A single AA cell ends against this contact, which passes its current to a lead behind the battery bay of a toy. Origin: bay floor, on the contact's centre line.

- Cell axis 7.3 mm above the floor. Its pole, or a soldered coil spring 4.5 mm across, bears on the contact.
- Two grooves in the end wall, 11.7 mm apart at their bottoms, 0.54 mm wide at their foot and 2.6 mm high from the floor. They must hold the contact without further pieces.
- The battery cover's hook passes 11.3 mm above the floor.
- Slot through the floor: 3.8 by 1.06 mm, floor 1.8 mm thick. The lead is soldered behind it.
- Up to 1 A for a moment; dry rooms, but a leaking cell is possible.
- 200,000 a year, two in each toy.

A flat blank does the whole job, so the contact is pierced and blanked from 0.4 mm steel strip with no bends. It is then nickel plated, which resists corrosion and takes solder.

The plate is 11.6 mm wide and slides into the grooves from the open side of the bay. A barb on each edge stands out 0.2 mm, so it bites 0.15 mm into each groove's bottom and keeps the plate down. At 10.8 mm high the plate covers the whole spring, whose top is at 7.3 + 2.25 = 9.55 mm, and stays 0.5 mm below the hook.

A tail 3.2 mm wide and 4.9 mm long drops through the slot and stands 3.1 mm out behind the floor. Its 1 mm eye is centred 1.5 mm past the floor, where the wire can be hooked in before soldering.

The part in build123d (millimetres):

```python
"""End contact."""

from build123d import *

CONTACT_T, CONTACT_HALF, CONTACT_H, CONTACT_TAIL, BARB = 0.4, 5.8, 10.8, (3.2, 4.9), 0.2
TAIL_EYE_D = 1
TAIL_EYE_Y = -3.3


def flipped(points, side):
    return [(side * a, *rest) for a, *rest in points]


def contact_outline(half, tail):
    """A plate whose lower edge lies on y = 0, on the floor of the bay; a barb on each side bites into its groove, and its tail passes through the floor."""
    width, length = CONTACT_TAIL
    edge = [(half, 0, 0.3), (half, 0.7, 0), (half + BARB, 1.8, 0), (half, 1.9, 0), (half, CONTACT_H, 0.5)]
    if tail:
        edge = [(width / 2, -length, 1), (width / 2, 0, 0.3), *edge]
    return [*edge, *flipped(edge, -1)[::-1]]


half = CONTACT_HALF
tail = True

with BuildPart() as plate:
    with BuildSketch():
        corners = contact_outline(half, tail)
        Polygon(*(p[:2] for p in corners), align=None)
        for x, y, radius in corners:
            if radius:
                fillet(vertices().sort_by_distance((x, y))[0], radius)
        if tail:
            with Locations((0, TAIL_EYE_Y)):
                Circle(TAIL_EYE_D / 2, mode=Mode.SUBTRACT)
    extrude(amount=CONTACT_T)

result = plate.part
```
